Three AA cells stand in a box on a toy robot's back, and this door must keep them in through drops from 0.9 m, open only with a tool and never lose its screw. Heights are from the floor and depths from the body's seam, on the robot's middle: the box is 47.6 mm wide with its outer face at 21.8 mm and its wall 1.6 mm thick, and is open over its full width from 64.2 to 122.3 mm high, down to side edges at 18 mm deep; the cells reach 19.9 mm. Below the opening the wall has two recesses behind it, 6.4 mm wide and 12 mm to each side, free down to 60 mm and cut through the wall itself from 62.8 mm up, and above the opening, at 126.2 mm high, is a round-ended notch 8 mm wide with its floor at 18.2 mm deep, and in that a 5.2 mm well down to an M2.5 brass insert at 13.6 mm deep, for a 10 mm screw with a waist under its head, 1.9 mm thick and 6.2 mm long, and a 4.5 mm clip on that. Yearly need: 200,000.

The door continues the box's skin, so it is ABS with the same 1.6 mm wall and rounded corners. It wraps round both sides to the edges at 18 mm, and that channel shape makes it stiff against three loose cells. It has 0.2 mm of play at top and bottom.

Two tabs, 6 mm wide and 1.3 mm thick, hook behind the wall below. One screw at the top then does the rest.

The screw sits in a tongue with a 7.6 mm boss. Its head is sunk 2.2 mm, and the seat under it is 1.4 mm thick with a 2.7 mm hole. The thread can pass this hole, but the clip on the waist behind it can't, so the screw stays with the door. The thin seat leaves enough of the waist free for the screw to draw back out of the insert before the door swings off.

It moulds without slides, parted at its long edges.

The model, in CadQuery:

```python
"""Battery door."""

import math
import cadquery as cq

BOTH = (1, -1)
WALL = 1.6
DRAFT = 1.0
PLAY = 0.2
RIB_DRAFT = 0.6
BOX_W, BOX_Y, BOX_R = 47.6, 21.8, 4.5  # battery box
BAY_Z0 = 65.2
BAY_L = 56.3
BAY_Z1 = BAY_Z0 + BAY_L
DOOR_Y, DOOR_EDGE_Y, DOOR_Z0, DOOR_Z1, DOOR_SCREW_Z, DOOR_BOSS_Y = BOX_Y - WALL, 18, BAY_Z0 - 1, BAY_Z1 + 0.8, 126.2, 18.2
DOOR_TAB_X, DOOR_TAB_W, DOOR_TAB_L, DOOR_TAB_T = 12, 6, 3.2, 1.3
DOOR_SCREW = 2.5
DOOR_SEAT_Y = 19.6
DOOR_BOSS_D = 7.6

DOOR_L = DOOR_Z1 - DOOR_Z0 - 2 * PLAY


def battery_box(inset):
    """The battery box over the length of the door, with drafted sides and round edges."""
    base, y = BOX_W / 2 - inset, BOX_Y - inset
    top = base - y * math.tan(math.radians(RIB_DRAFT))
    return (
        cq.Workplane("XY", origin=(0, 0, DOOR_Z0 + PLAY))
        .polyline([(-base, 0), (base, 0), (top, y), (-top, y)])
        .close()
        .extrude(DOOR_L)
        .edges("|Z")
        .edges(">Y")
        .fillet(BOX_R - inset)
    )


# What the door takes of the battery box's wall.
door_space = cq.Workplane("XY", origin=(0, DOOR_EDGE_Y, DOOR_Z0 + PLAY)).box(
    BOX_W, 25 - DOOR_EDGE_Y, DOOR_L, centered=(True, False, False)
)
door = battery_box(0).cut(battery_box(WALL)).intersect(door_space)

# A tongue on the middle line, round at its top, with a post for the screw.
r = DOOR_BOSS_D / 2
tongue = (
    cq.Workplane("XZ", origin=(0, DOOR_Y, 0))
    .moveTo(-r, BAY_Z1 - 0.5)
    .lineTo(r, BAY_Z1 - 0.5)
    .lineTo(r, DOOR_SCREW_Z)
    .threePointArc((0, DOOR_SCREW_Z + r), (-r, DOOR_SCREW_Z))
    .close()
    .extrude(-WALL)
)
post = (
    cq.Workplane("XZ", origin=(0, DOOR_Y, DOOR_SCREW_Z))
    .circle(r)
    .extrude(DOOR_Y - DOOR_BOSS_Y, taper=DRAFT)
)

tabs = (
    cq.Workplane("XZ", origin=(0, DOOR_Y, 0))
    .pushPoints([(way * DOOR_TAB_X, DOOR_Z0 - DOOR_TAB_L) for way in BOTH])
    .rect(DOOR_TAB_W, DOOR_TAB_L + 2.4, centered=(True, False))
    .extrude(DOOR_TAB_T + PLAY)
)

# The room between the door's tabs and the wall that they hook behind.
door_tab_play = cq.Workplane("XY", origin=(0, DOOR_Y - PLAY, DOOR_Z0 - DOOR_TAB_L - 1)).box(
    BOX_W, WALL + PLAY, DOOR_TAB_L + 1 + PLAY, centered=(True, False, False)
)

result = (
    door.union(tongue)
    .union(post)
    .union(tabs)
    .cut(door_tab_play)
    .faces(">Y")
    .workplane(origin=(0, BOX_Y, DOOR_SCREW_Z))
    .cboreHole(DOOR_SCREW + 0.2, 2 * (DOOR_SCREW + 0.2), BOX_Y - DOOR_SEAT_Y)
)
```
